This lower half of a small air manifold box joins it to the soft wrap on the back of a hand. Datum is the centre of the seam with the cover, x forward, z up. The seam outline is 44 mm long; it is 69 mm wide at the back, 81 in the middle and 66 in front, where it bows out 4 mm. The cover has two bosses, 4.4 mm across with 1.7 mm pilots, at y = ±34.5. Inside lies a distributor, 9 x 58 x 8 mm, centred on the datum and held there by two forks in the cover. Tubes of 6.5 mm leave at z = 0: in front at y = ±8.5 and ±25, at the back at ±25. At x = 9 the cloth lies at z = -20.8 for y = -13, rising 21° toward +y and 6.5° forward, and at z = -12.3 for y = 16, rising 5° both ways. Hose tugs reach 19 N. 20,000 a year.

The base must stand level on cloth that slopes two ways, and a needle must be able to fix it there. It is moulded in ABS with 1.6 mm walls.

Two feet, 16 x 13 mm, reach down from the floor and are cut to the slope of the cloth. They are hollow and open from above, so each is sewn on like a button through four 1.6 mm holes at 5 mm pitch before anything is put in the box. Solid feet would sink in the mould and hide the stitches.

Half holes of 6.1 mm in the rim pinch the 6.5 mm tubes and keep them in place, but they don't hold a tug of 19 N. The 1.6 mm wall presses on 31 mm² of soft silicone with about 0.2 MPa, which gives 6 N at best, and the rest would pull the hose off its barb. So two plates stand on the floor and squeeze the hose onto the distributor's barb, one on each side of the lip. The barb is 4.4 mm thick and the slots in the plates are 5.4 mm wide, which squeezes the hose's wall from 1.3 to 0.5 mm at the sides. At about 2 MPa, over 3.4 mm of height and 3 mm of plate in all, each side presses with 20 N. The wall is gripped on both its faces, so at a friction of 0.3 the two sides hold 4 x 0.3 x 20 = 24 N, without the rim's help. Half of the tug goes through the plates into the floor, the other half through the distributor and the cover's forks. On the bare hose, with no barb inside, these slots would only narrow the bore from 3.5 to about 2.4 mm and hold little, and slots tight enough to hold would choke the air. The slots are clear under the hose, so that they don't lift the distributor. The hose must be pushed onto its barb above the open box, and then pressed down into the slots together with the distributor. The 2 MPa is an estimate for soft silicone, so hoses in the first mouldings are to be pulled with 19 N; if they slip, the slots can be made narrower by taking steel off the mould. The model below is of the base alone, without the cover's forks. Two ribs, 1.9 mm high, carry the distributor at its height. At y = ±34.5, wells from below take the heads of 2.2 mm screws and leave 1.6 mm of plastic under them. A 1 mm collar round each of the cover's bosses lines up the halves.

The part in CadQuery (millimetres):

```python
"""Manifold base."""

import math
import cadquery as cq

BUTTON_HOLE, BUTTON_PITCH = 1.6, 5
BACK = (-5, -1.9, -14)
SHOULDER = (12, -3.6, -14)
TUBE_D = 6.5
BOX_AT, BOX_TURN = (-82, -8, 34), (-16, 20, 2)  # roll, pitch, yaw
BOX_W, BOX_L, BOX_H, BOX_WALL = 81, 44, 15, 1.6
BOX_BACK_W, BOX_FRONT_W, BOX_PAD_L, BOX_BOW = 69, 66, 15, 4
BASE_LEAN = 3
FRONT_PORTS, BACK_PORTS = {"index": -25, "middle": -8.5, "ring": 8.5, "little": 25}, {"thumb": -25, "hose": 25}
GALLERY = (9, 58, 8, 1.5)  # length, width, height, wall
PORT_D = TUBE_D - 0.4  # the two halves grip each tube
HOSE_JAWS = (-8.5, 3, 13, 3.5, 5.4)  # two slotted plates that squeeze the hose onto its barb, one on each side of the lip: x of their middle, pitch, width, top, slot
BOX_SCREW_Y = 34.5  # two screws from below
BOX_FEET, BOX_FOOT = ((BACK, -13), (SHOULDER, 16)), (9, 16, 13)  # two hollow feet, sewn to the wrap like buttons: the face under each and its y; their x, length and width
PLAY = 0.25
SCREW_D = 2.2
CLEAR_D = 2.5
HEAD_ROOM = 4.8


def face_of(face, lift=0):
    """Unit normal and distance of one of the wrap's faces, lifted outward."""
    turn, distance, taper = face
    n = cq.Vector(-math.tan(math.radians(taper)), math.sin(math.radians(turn)), math.cos(math.radians(turn)))
    return n.normalized(), distance / n.Length + lift


BOX = cq.Location(BOX_AT, BOX_TURN)


def box_outline(less=0):
    back, front = -BOX_L / 2, BOX_L / 2
    side = [(back, BOX_BACK_W / 2), (-BOX_PAD_L / 2, BOX_W / 2), (BOX_PAD_L / 2, BOX_W / 2), (front - BOX_BOW, BOX_FRONT_W / 2)]
    wire = (
        cq.Workplane("XY")
        .polyline(side[::-1] + [(x, -y) for x, y in side])
        .threePointArc((front, 0), side[-1])
        .close()
        .val()
    )
    face = cq.Face.makeFromWires(wire)
    outline = face.fillet2D(5, face.Vertices()).outerWire()
    if less:
        outline = outline.offset2D(-less, "arc")[0]
    return cq.Workplane(obj=outline).toPending()


def box_shell():
    """Half of the box, open at z = 0, with half of each tube's hole in its rim."""
    shell = box_outline().extrude(-BOX_H / 2, taper=BASE_LEAN).faces("<Z").edges().fillet(0.8)
    shell = shell.cut(box_outline(BOX_WALL).extrude(-BOX_FLOOR, taper=BASE_LEAN))
    for sign, ports in ((1, FRONT_PORTS), (-1, BACK_PORTS)):
        holes = (
            cq.Workplane("YZ")
            .pushPoints([(y, 0) for y in ports.values()])
            .circle(PORT_D / 2)
            .extrude(sign * BOX_L)
        )
        shell = shell.cut(holes)
    return shell


BOX_FLOOR = BOX_H / 2 - BOX_WALL
BOX_SEAT_Z = -1.6


def box_foot(face, y, less):
    """A foot of the box from its floor down to a face of the wrap, less a wall."""
    x, length, width = BOX_FOOT
    n, d = face_of(face, less)
    sole = cq.Plane(n * d, cq.Vector(n.z, 0, -n.x), n)
    above = cq.Workplane(sole).rect(400, 400).extrude(100).val().moved(BOX.inverse)
    section = cq.Sketch().rect(length - 2 * less, width - 2 * less).vertices().fillet(3 - less)
    return (
        cq.Workplane("XY", origin=(x, y, less - BOX_H / 2))
        .placeSketch(section)
        .extrude(-2 * BOX_H, taper=1)
        .intersect(cq.Workplane(obj=above))
    )


def make_box_base():
    length, width, height, _ = GALLERY
    screws = [(0, BOX_SCREW_Y), (0, -BOX_SCREW_Y)]

    base = box_shell()
    for face, y in BOX_FEET:
        base = base.union(box_foot(face, y, 0))
    for face, y in BOX_FEET:
        base = base.cut(box_foot(face, y, BOX_WALL))
        buttons = (
            cq.Workplane("XY", origin=(BOX_FOOT[0], y, 0))
            .rarray(BUTTON_PITCH, BUTTON_PITCH, 2, 2)
            .circle(BUTTON_HOLE / 2)
            .extrude(-2 * BOX_H)
        )
        base = base.cut(buttons)

    at_screws = cq.Workplane("XY").pushPoints(screws)
    base = base.union(at_screws.circle(HEAD_ROOM / 2 + 1.1).extrude(-BOX_FLOOR - 0.1, taper=-1))

    # pilots round the cover's bosses
    pilots = cq.Workplane("XY").pushPoints(screws).circle(HEAD_ROOM / 2 + 1.1).extrude(1, taper=5)
    bores = cq.Workplane("XY").pushPoints(screws).circle(SCREW_D + PLAY / 2).extrude(1, taper=-5)
    base = base.union(pilots.cut(bores))

    heads = (
        cq.Workplane("XY", origin=(0, 0, BOX_SEAT_Z))
        .pushPoints(screws)
        .circle(HEAD_ROOM / 2)
        .extrude(-BOX_H, taper=-1)
    )
    shanks = cq.Workplane("XY").pushPoints(screws).circle(CLEAR_D / 2).extrude(BOX_H / 2, both=True)
    base = base.cut(heads).cut(shanks)

    # the distributor lies on these
    rests = (
        cq.Workplane("XY", origin=(0, 0, -BOX_FLOOR))
        .pushPoints([(0, (width - 6) / 2), (0, -(width - 6) / 2)])
        .rect(length, 1)
        .extrude(BOX_FLOOR - height / 2)
    )
    base = base.union(rests)

    x, pitch, jaw_w, top, slot = HOSE_JAWS
    y, r = BACK_PORTS["hose"], slot / 2
    # they hold the hose against a tug
    jaws = (
        cq.Workplane("XY", origin=(x, y, -BOX_FLOOR - 0.1))
        .rarray(pitch, 1, 2, 1)
        .rect(BOX_WALL, jaw_w)
        .extrude(BOX_FLOOR + 0.1 + top, taper=0.5)
    )
    # the slot: clear under the hose, and flared at the top to lead it in
    bottom = cq.Workplane("YZ", origin=(0, y, r - height / 2)).circle(r).extrude(-BOX_L / 2)
    flare = (
        cq.Workplane("YZ", origin=(0, y, 0))
        .polyline([(-r, r - height / 2), (r, r - height / 2), (r + 0.05, top - 1.5), (r + 2.05, top + 1.5),
                   (-r - 2.05, top + 1.5), (-r - 0.05, top - 1.5)])
        .close()
        .extrude(-BOX_L / 2)
    )
    return base.union(jaws.cut(bottom).cut(flare))


result = make_box_base()
```
